A motor's rear bearing has to slide lengthwise as the shaft warms, yet its bracket is die-cast aluminium. This part lines the bracket's pocket. Depths count from the pocket's mouth.

- Pocket: 36 H7, 11.5 mm deep, in a boss 40 mm outside; a stiff web joins it from about 11 mm
- Bearing: 32 mm outside, 9 mm wide, from 0.5 to 9.5 mm deep; free to slide, with as little play as possible
- A 32 mm wave spring fills the last 2 mm and pushes the bearing with up to 100 N
- Radial load: 186 N
- The part must stay fast in the pocket up to 100 °C
- 100,000 a year

Steel expands like the bearing ring, so the sliding fit changes little with heat, and it wears less than aluminium. C45 tube is turned and bored, then ground outside and inside.

The outside is 36.08 h6. From that 0.08 mm of grip, tolerances can take 0.041 mm and 80 K of warming 0.028 mm, which leaves about 0.011 mm at 100 °C.

Pressing closes the bore, by an estimated 0.024 mm at most. It is therefore ground to 32.03 H6, so the ring still slides. The web would squeeze the inner end harder than the rest; the last 4 mm of the outside taper down to 35.4 mm and stay clear of it. That taper also guides the sleeve in.

The wall is 2 mm and the length 11.5 mm, so the spring runs in the same bore. A 0.4 mm chamfer at the mouth leads the bearing in.

The part in FreeCAD (millimetres):

```python
"""Bearing sleeve. Z counts from the motor's mounting face: the pocket's mouth is at Z = 63, and its depth runs toward +Z."""

import FreeCAD as App
import Part
from FreeCAD import Vector

LEAD_IN = 0.4
REAR_BEARING = (15, 32, 9, 20.4, 4.76)
REAR_BEARING_AT = 63.5
REAR_BEARING_END = REAR_BEARING_AT + REAR_BEARING[2]
SLEEVE_D, SLEEVE_FIT, SLEEVE_LEAD, FLOAT_FIT = 36, 0.08, 4, 0.03
WAVE_FITTED = 2
REAR_BOSS_AT = 63


def half_section(points):
    """A face through (radius, z) points, to be revolved."""
    corners = [Vector(r, 0, z) for r, z in points]
    return Part.Face(Part.makePolygon(corners + corners[:1]))


POCKET_END = REAR_BEARING_END + WAVE_FITTED
REAR_SEAT_R, SLEEVE_R, SLEEVE_BORE = SLEEVE_D / 2, (SLEEVE_D + SLEEVE_FIT) / 2, REAR_BEARING[1] + FLOAT_FIT
SLEEVE_CONTOUR = [(REAR_SEAT_R - 0.3, POCKET_END), (SLEEVE_R, POCKET_END - SLEEVE_LEAD), (SLEEVE_R, REAR_BOSS_AT)]
SLEEVE_INSIDE = [(SLEEVE_BORE / 2 + LEAD_IN, REAR_BOSS_AT), (SLEEVE_BORE / 2, REAR_BOSS_AT + LEAD_IN), (SLEEVE_BORE / 2, POCKET_END)]

sleeve = half_section(SLEEVE_CONTOUR + SLEEVE_INSIDE).revolve(Vector(0, 0, 0), Vector(0, 0, 1), 360)

result = sleeve
Part.show(result)
```
